- Body-side cover of the right hip drive's drum; it rests against clothing and shuts in the electronics. IP54, up to 43 °C.
- Datum: hip axis; Z outward from the body-side limit.
- The drum's rim is 81.5 mm across at Z 7.5. Inside it, flush, lies a flat metal face for a seal, free between radii 30.2 and 35.
- M2.5 threads at radius 37.8, at top, bottom, front and rear, start at Z 9.5.
- Four M2 screw heads, 4 mm across, stand on the metal face at radius 37 and reach down to Z 5.9, each 20° on from a thread, turning from front to top.
- A round circuit board, radius 29.8, lies at Z 3.9 to 4.9. It is cut off flat 23.5 above the axis, where the lead comes in. Its lead's plug, within 19 × 10 mm and centred 14.5 above the axis, needs room down to Z 1.2.
- A 3.8 mm lead in a 4.6 mm sleeve, which is set in sealant, leaves radially, 30° behind the top, at Z 3.3.
- The cover comes off for service.
- 8,000 a year.

Only 7.5 mm is available for the board, the seal and the lead, so each wall has to earn its place. Glass-filled nylon, moulded, keeps the rim stiff between four screws with a floor and outer wall of about 1.5 mm.

An inner ring wall clears the board by 0.4 mm and carries a groove 2 wide and 1.2 deep. A 63 × 1.5 O-ring in it is squeezed by 0.3 mm on the metal face. The screws stand outside this seal, so their holes need none. Their heads sink into notches with 2.2 mm seats and stay clear of clothing.

The lead's 4.6 mm port is drilled through both walls after moulding, which spares the mould a slide. It leaves 0.7 mm of material under the O-ring's groove. A shallow recess, 0.4 mm deep, takes the floor down to Z 1.1 over the plug.

A solid ring wall would be 4.2 mm thick at its foot, nearly three times the floor, so it would sink, hold voids and pull the seal's groove out of flat. The wall is therefore cored from the body side with a channel 1.2 wide and 4.8 deep at radius 32.25, which leaves about 1.5 mm on each side and under the groove. The channel stops 4 mm to either side of the port's middle, so 1.7 mm of wall parts it from the port. It stops likewise 30° in front of the top, where the left drive's cover has its port, so that one mould serves both covers. Over these two lengths of 8 mm the wall stays solid and can still sink a little, so the groove's depth has to be measured there on the first mouldings.

The model, in FreeCAD:

```python
"""Inner cover right."""

import math
import FreeCAD as App
import Part
from FreeCAD import Vector

MOULD_DRAFT = 1
DRUM_R = 40.75
DRUM_Z0 = 7.5
ROOM_R = 39
COVER_SCREW_R = 37.8
PORT_AT = 30
PORT_Z = 3.3
SEAL_R, SEAL_D, SEAL_SQUEEZE = 32.25, 1.5, 0.3  # O-ring 63 x 1.5
DRIVER_SOCKET = (0, 14.5)
SOCKET_RECESS, SOCKET_RECESS_DEEP = (20, 11), 0.4  # in the cover's floor, over the lead's socket
ORIGIN, UP = Vector(0, 0, 0), Vector(0, 0, 1)


def polar(r, degrees, centre=(0, 0)):
    return centre[0] + r * math.cos(math.radians(degrees)), centre[1] + r * math.sin(math.radians(degrees))


def outline(points, z=0, grow=0):
    """A closed wire round the convex corners (x, y) or (x, y, radius), at the height z, offset outward by grow."""
    spots, runs = [Vector(p[0], p[1], z) for p in points], []
    for i, (p, here) in enumerate(zip(points, spots)):
        back = (spots[i - 1] - here).normalize()
        ahead = (spots[(i + 1) % len(spots)] - here).normalize()
        half = back.getAngle(ahead) / 2
        inward = (back + ahead).normalize()
        corner = here - inward * (grow / math.sin(half))
        if len(p) > 2:
            r = p[2] + grow
            leg = r / math.tan(half)
            runs.append((corner + back * leg, corner + inward * (r / math.sin(half) - r), corner + ahead * leg))
        else:
            runs.append((corner,))
    edges = []
    for run, following in zip(runs, runs[1:] + runs[:1]):
        if len(run) == 3:
            edges.append(Part.Arc(*run).toShape())
        if (run[-1] - following[0]).Length > 1e-6:
            edges.append(Part.LineSegment(run[-1], following[0]).toShape())
    return Part.Wire(edges)


def drafted(points, z0, z1, draft):
    """A solid from the outline at z0 to z1, narrowing by the draft angle on the way."""
    grow = -abs(z1 - z0) * math.tan(math.radians(draft))
    return Part.makeLoft([outline(points, z0), outline(points, z1, grow)], True, True)


def field(x0, x1, y0, y1):
    return [(x0, y0), (x1, y0), (x1, y1), (x0, y1)]


def rect(w, h, r, at=(0, 0)):
    return [(x, y, r) for x, y in field(at[0] - w / 2, at[0] + w / 2, at[1] - h / 2, at[1] + h / 2)]


def revolved(*points):
    """Half a section (radius, z), revolved about Z."""
    corners = [Vector(r, 0, z) for r, z in points]
    return Part.Face(Part.makePolygon(corners + corners[:1])).revolve(ORIGIN, UP, 360)


def drilled(d, depth, mouth, way):
    """A blind hole from its mouth along way, with the drill's point."""
    hole = Part.makeCylinder(d / 2, depth, mouth, way)
    return hole.fuse(Part.makeCone(d / 2, 0, 0.3 * d, mouth + way * depth, way))


def on_circle(r, angles):
    return [polar(r, a) for a in angles]


QUARTERS = (0, 90, 180, 270)
COVER_SCREWS = on_circle(COVER_SCREW_R, QUARTERS)
COVER_SEAT_Z, PORT_D, PORT_DEEP = 5.3, 4.6, 11


def cover_body():
    body = Part.makeCone(DRUM_R - DRUM_Z0 * math.tan(math.radians(MOULD_DRAFT)), DRUM_R, DRUM_Z0)
    return body.makeChamfer(0.6, [e for e in body.Edges if e.CenterOfMass.z < 0.01])


def cover_notch(a, grow, z):
    """The room for a screw, from the height z down to 0."""
    points = [(COVER_SCREW_R - 3 - grow, -3 - grow, 2.9 + grow), (43, -3.6 - grow), (43, 3.6 + grow),
              (COVER_SCREW_R - 3 - grow, 3 + grow, 2.9 + grow)]
    return drafted(points, z, 0, -MOULD_DRAFT).rotated(ORIGIN, UP, a)


def cover_moulding():
    floor, groove = 1.5, DRUM_Z0 - SEAL_D + SEAL_SQUEEZE
    cover = cover_body()
    cover = cover.cut(revolved((0, floor), (SEAL_R - 2.1, floor), (SEAL_R - 1.95, DRUM_Z0), (0, DRUM_Z0)))
    cover = cover.cut(drafted(rect(*SOCKET_RECESS, 2, DRIVER_SOCKET), floor, floor - SOCKET_RECESS_DEEP, 45))

    # room round the seal's wall
    room = revolved((SEAL_R + 2.1, floor), (ROOM_R + 0.15, floor), (ROOM_R + 0.3, DRUM_Z0), (SEAL_R + 1.95, DRUM_Z0))
    for a in QUARTERS:
        room = room.cut(cover_notch(a, 1.4, DRUM_Z0))
    cover = cover.cut(room)

    cover = cover.cut(revolved((SEAL_R - 1, groove), (SEAL_R + 1, groove), (SEAL_R + 1, DRUM_Z0), (SEAL_R - 1, DRUM_Z0)))

    # cores the seal's wall from the body side, except where a right or a left cover's port is drilled
    core = revolved((SEAL_R - 0.6, 0), (SEAL_R + 0.6, 0), (SEAL_R + 0.5, groove - floor), (SEAL_R - 0.5, groove - floor))
    for way in (-1, 1):
        core = core.cut(drafted(field(30, 35, -4, 4), 0, groove, -MOULD_DRAFT).rotated(ORIGIN, UP, 90 + way * PORT_AT))
    cover = cover.cut(core)

    for a in QUARTERS:
        cover = cover.cut(cover_notch(a, 0, COVER_SEAT_Z))
    for x, y in COVER_SCREWS:
        cover = cover.cut(Part.makeCylinder(2.8 / 2, 3, Vector(x, y, COVER_SEAT_Z)))
    return cover


side = 1

# Where the lead leaves the drum, behind its top
out = Vector(*polar(1, 90 + side * PORT_AT), 0)
port = drilled(PORT_D, PORT_DEEP, out * (DRUM_R + 0.2) + Vector(0, 0, PORT_Z), out * -1)

result = cover_moulding().cut(port).removeSplitter()
Part.show(result)
```
